Cooked rice in a removable steel hopper is kept warm from below. A 40 W pad is stuck under the fixed steel floor, and this part passes its heat on.

- Datum: x from the centre, y from the machine's front, z from the bench.
- Floor's upper face: z = 192.5. Hopper's underside: z = 196.5, held at that level by side blocks whose inner faces are at x = ±100.
- Pad: 136 x 120 mm, centred on (0, 280).
- Floor: M4 threads at x = ±80, y = 208 and 352. It ends at y = 174 in front and at a wall at y = 407 behind.
- The full hopper, 130 N, slides over the part by 20 mm at each wash; nothing may stand above z = 196.5.
- Heat should spread wider than the pad. About 45 °C, damp.

Yearly number: 300.

The gap between floor and hopper fixes the thickness at 4 mm. What I can choose is the material and the outline.

Aluminium 6061-T6 conducts about eleven times better than stainless of the same thickness (167 against 15 W/m K), so heat reaches beyond the pad's edges instead of making a hot patch in the rice. The plate is 176 x 160 mm, 20 mm wider than the pad at every side, and stays 12 mm clear of the side blocks.

It is laser-cut from flat sheet with 5 mm corners, so the sliding hopper meets no sharp point. Four M4 screws pull it against the floor for good contact. Their countersinks are about 2.2 mm deep, so the heads lie flush and 1.8 mm of plate is left under them. Pressure from the hopper is only 130/28,000 = 0.005 MPa.

Bare aluminium doesn't suit the damp: it pits where it lies wet against the stainless floor. So the plate is hard-anodised all over, 25 µm thick, after the countersinks are cut, and the coat is sealed in hot water to close its pores. The coat also stands up to the sliding hopper, and costs less than 0.1 °C at 40 W.

The part in FreeCAD (millimetres):

```python
"""Heater plate."""

import FreeCAD as App
import Part
from FreeCAD import Vector


def grid(us, vs):
    return [(u, v) for u in us for v in vs]


CLEAR = {3: 3.4, 4: 4.5, 5: 5.5, 6: 6.6}
FLOOR_Z = 192.5
HOPPER_Z = 196.5
HEATER_Y, HEATER_SCREWS = 280, grid((-80, 80), (208, 352))


def panel(z, u0, u1, v0, v1, height, r):
    """A plate standing on z, its upright edges rounded by r."""
    box = Part.makeBox(u1 - u0, v1 - v0, height, Vector(u0, v0, z))
    return box.makeFillet(r, [e for e in box.Edges if e.BoundBox.ZLength > height / 2])


def countersink(shape, z, points, m, depth):
    """Holes for ISO 10642 screws whose heads are flush with the plane at z; they run down from it."""
    sink = 1.12 * m - CLEAR[m] / 2
    for x, y in points:
        shape = shape.cut(Part.makeCylinder(CLEAR[m] / 2, depth, Vector(x, y, z - depth)))
        shape = shape.cut(Part.makeCone(CLEAR[m] / 2, 1.12 * m, sink, Vector(x, y, z - sink)))
    return shape


# aluminium 6061-T6, hard-anodised 25 µm and sealed after the countersinks are cut
plate = panel(FLOOR_Z, -88, 88, HEATER_Y - 80, HEATER_Y + 80, HOPPER_Z - FLOOR_Z, 5)
plate = countersink(plate, HOPPER_Z, HEATER_SCREWS, 4, HOPPER_Z - FLOOR_Z)

result = plate
Part.show(result)
```
